Behind its body, a small drone carries fin, tailplane and pusher motor on a 20 mm carbon tube along the centre line, and the gap between body and fin has to be faired and kept from twisting. The body's two 0.7 mm skins end at Y 390, in a lens about 129 mm wide, 32 mm high above the tube's axis and 17 mm below it; the fin's base starts at Y 528 with a round section about 37 mm wide and a 3 mm peg hole 13.2 mm above the axis. Two plywood stays, 1.5 mm thick at X ±34, reach back from the body with tips 6 mm high. Fin and pusher twist the joint with about 1 N m, the tube takes the bending, and 30 are built a year.

The tube takes the bending, so this piece only needs to hold its shape and pass on the twist. I sinter it in PA12 with a wall of about 0.85 mm. Its section changes smoothly from the body's flat lens to a circle, which would need an awkward split mould if it were moulded.

In front, a hollow spigot reaches 12 mm between the body skins and is bonded to both. Slots 1.7 mm wide in the front wall take the tips of the stays. At ±34 mm they share 1 N m as about 15 N each, so the twist doesn't rest on the glue round the tube alone.

The tube passes a 12 mm sleeve in front and a wall at the rear, both bored to 20.2 mm. A 3 mm peg on the rear face sets the fin upright. Three holes in the front wall save weight and let the powder out.

The part in FreeCAD (millimetres):

```python
"""Tail cone."""

import math
import FreeCAD as App
import Part
from FreeCAD import Vector

GLUE = 0.15  # bond line
CROWN = 1.5 * math.sqrt(3)  # makes an airfoil's crest its stated height
LEAN = 0.07  # draft at the leading edge
FAR = 900  # beyond everything
BODY_ROWS = [(0, -290, 470, 128, 65), (30, -280, 448, 124, 64), (60, -253, 398, 111, 60), (90, -212, 343, 91, 53), (120, -164, 296, 67, 43), (150, -117, 259, 49, 34),
             (180, -75, 232, 37, 28), (210, -41, 214, 29, 24), (241, -17, 204, 22, 19), (272, -5, 200, 17, 15), (302, 0, 198, 15, 13)]
SHELL = 0.7
FLANGE = 5
SHELL_END = 390  # the tail takes over
SLOT = 1.7
TAIL_BOOM_D = 20
TAIL_BOOM_END = 600
STAY_X = 34
STAY_TABS = (12, 6)
SPIGOT = 12
CONE_ROWS = [(410, 54, 27.5, 16.5, 0.2), (435, 41, 22.5, 16, 0.5), (470, 28, 19, 16, 0.8), (510, 20, 17.5, 16.5, 1), (555, 17, 17, 17, 1), (600, 18, 18, 18, 1), (650, 22, 22, 22, 1), (705, 25, 25, 25, 1)]
CONE_SHAPES = (0.05, 0.62, 0.06, 3.1), (0.52, 0.675, 1.05, 1.31)  # Bezier poles of the body's lens and of a circle
CONE_END, CONE_WALL, CONE_JOINT, CONE_PEG = CONE_ROWS[-1][0], 0.85, 528, (3, 13.2)  # cone and fin meet on the boom, clocked by a peg
CONE_HOLES = [(-22, 7, 18), (22, 7, 18), (0, 21, 14)]  # x, z and diameter, in its front wall


def block(x0, x1, y0, y1, z0, z1):
    return Part.makeBox(x1 - x0, y1 - y0, z1 - z0, Vector(x0, y0, z0))


def axial(d, a, b, x=0, z=0):
    return Part.makeCylinder(d / 2, b - a, Vector(x, a, z), Vector(0, 1, 0))


def lead_in(d, mouth, inward):
    """The chamfered mouth of a bore."""
    return Part.makeCone(d / 2 + 0.6, d / 2 - 0.1, 0.7, mouth, inward)


def steps(a, b, count):
    return [a + (b - a) * k / count for k in range(count + 1)]


def solve(f, a, b):
    """Where f, which is negative at a and positive at b, is zero."""
    for _ in range(36):
        a, b = ((a + b) / 2, b) if f((a + b) / 2) < 0 else (a, (a + b) / 2)
    return (a + b) / 2


def faired(rows, symmetric=False):
    """A cubic spline through rows, as a function of their first column."""
    rows = [(-r[0], *r[1:]) for r in rows[:0:-1]] * symmetric + list(rows)
    s, bend = [r[0] for r in rows], [[0.0] * len(r) for r in rows]
    for _ in range(40):
        for k in range(1, len(rows) - 1):
            p, q = s[k] - s[k - 1], s[k + 1] - s[k]
            bend[k] = [(6 * ((c - b) / q - (b - a) / p) - p * u - q * v) / (2 * (p + q)) for a, b, c, u, v in zip(*rows[k - 1:k + 2], bend[k - 1], bend[k + 1])]

    def row(x):
        k = min(max(sum(v <= x for v in s) - 1, 0), len(s) - 2)
        h = s[k + 1] - s[k]
        t = (x - s[k]) / h
        return [a + (b - a) * t - h * h * t * (1 - t) * ((2 - t) * u + (1 + t) * v) / 6 for a, b, u, v in zip(rows[k], rows[k + 1], bend[k], bend[k + 1])][1:]
    return row


body_row = faired(BODY_ROWS, True)


def body(x):
    front, rear, up, down = body_row(x)
    return front, rear - FLANGE, up, down


def airfoil(x, side, t, inset=0.0):
    """The point t (0 at the leading edge, 1 at the trailing edge) of the upper (1) or lower (-1) skin, inset square to it: y and distance from the chord."""
    def point(x, t):
        front, rear, up, down = body(x)
        high = CROWN * (up if side > 0 else down)
        return complex(front + (rear - front) * t * t + LEAN * high * t * (1 - t) ** 2, high * t * (1 - t * t) + SHELL * t * t)
    p = point(x, t)
    if inset:
        along, out = point(x, t + 1e-5) - p, point(x + 0.5, t) - point(x - 0.5, t)
        inward = -1j * along / abs(along)
        p += inward * inset * math.hypot(1, (out * inward.conjugate()).real)
    return p.real, p.imag


def half_section(x, side, inset, least=0.3):
    """Points on one skin of a section, from front to rear, as far as it stays the least distance from the chord."""
    high = lambda t: airfoil(x, side, t, inset)[1] - least
    a, b = solve(high, 0, 0.57), solve(high, 1.02, 0.57)
    points = [airfoil(x, side, t, inset) for t in steps(a, b, 12)]
    points[0], points[-1] = (points[0][0], least), (points[-1][0], least)
    return [Vector(x, y, side * z) for y, z in points]


def spline(points):
    curve = Part.BSplineCurve()
    curve.interpolate(Points=points, Parameters=[float(k) for k in range(len(points))])
    return curve.toShape()


def profile(x, inset):
    upper = half_section(x, 1, inset)
    lower = half_section(x, -1, inset)[::-1]
    return Part.Wire([spline(upper), Part.LineSegment(upper[-1], lower[0]).toShape(),
                      spline(lower), Part.LineSegment(lower[-1], upper[0]).toShape()])


def lofted(a, b, count, inset):
    """The room inside the body between two stations."""
    return Part.makeLoft([profile(x, inset) for x in steps(a, b, count)], True, False)


def height(x, y, side, inset):
    """How far the body's skin, inset, is from the parting plane."""
    return airfoil(x, side, solve(lambda t: airfoil(x, side, t, inset)[0] - y, 0, 1.1), inset)[1]


def bezier(poles):
    curve = Part.BezierCurve()
    curve.setPoles(poles)
    return curve.toShape()


def cone(wall, y0, y1):
    """The tail cone, which grows from the body's cut end into a round nacelle; with a wall, the room in it."""
    wide = solve(lambda x: SHELL_END - body(x)[1] - FLANGE, 0, 120)
    row, wires = faired([(SHELL_END, wide, height(0, SHELL_END, 1, 0), height(0, SHELL_END, -1, 0), 0), *CONE_ROWS]), []
    for y in steps(y0, y1, 16):
        half, up, down, roundness = row(y)
        roundness = min(max(roundness, 0), 1)
        lip, shoulder, flank, crest = (a + (b - a) * roundness for a, b in zip(*CONE_SHAPES))
        half -= wall * (5 - 4 * roundness)
        poles = [(1, 0), (1, lip), (shoulder, flank), (0, crest), (-shoulder, flank), (-1, lip), (-1, 0)]
        wires.append(Part.Wire([bezier([Vector(side * half * u, y, side * (high - wall * (1.15 - 0.15 * roundness)) * v) for u, v in poles]) for side, high in ((1, up), (-1, down))]))
    return Part.makeLoft(wires, True, False)


def plug(inset, a, b):
    return lofted(-75, 75, 10, inset).common(block(-44 + inset, 44 - inset, a, b, -FAR, FAR))


def tail_cone():
    """The spigot is bonded between the shells, and the tail boom into the sleeves."""
    cone_room = cone(CONE_WALL, SHELL_END + 1.4, CONE_END - 2).cut([
        block(-40, 40, CONE_JOINT - 2, FAR, -40, 40),
        axial(TAIL_BOOM_D + 2.4, SHELL_END, SHELL_END + 12)])
    part = cone(0, SHELL_END + GLUE, CONE_END).cut(block(-40, 40, CONE_JOINT - GLUE, FAR, -40, 40))
    part = part.cut(cone_room)
    spigot = plug(SHELL + GLUE, SHELL_END - SPIGOT, SHELL_END + 0.6).cut(plug(SHELL + GLUE + 1, SHELL_END - SPIGOT - 1, SHELL_END + GLUE))
    part = part.fuse(spigot).removeSplitter()
    part = part.cut(axial(TAIL_BOOM_D + 0.2, SHELL_END - 1, TAIL_BOOM_END + 1))
    part = part.cut(lead_in(TAIL_BOOM_D + 0.2, Vector(0, SHELL_END + GLUE, 0), Vector(0, 1, 0)))
    return part.cut([axial(d, SHELL_END - 1, SHELL_END + 4, x, z) for x, z, d in CONE_HOLES])


def cone_peg():
    d, z = CONE_PEG
    return axial(d, CONE_JOINT - 1, CONE_JOINT + 3, 0, z)


part = tail_cone().fuse(cone_peg())
stay_z = (STAY_TABS[1] + 0.2) / 2
part = part.cut([block(x - SLOT / 2, x + SLOT / 2, SHELL_END - 4, SHELL_END + 4, -stay_z, stay_z) for x in (-STAY_X, STAY_X)])

result = part.removeSplitter()
Part.show(result)
```
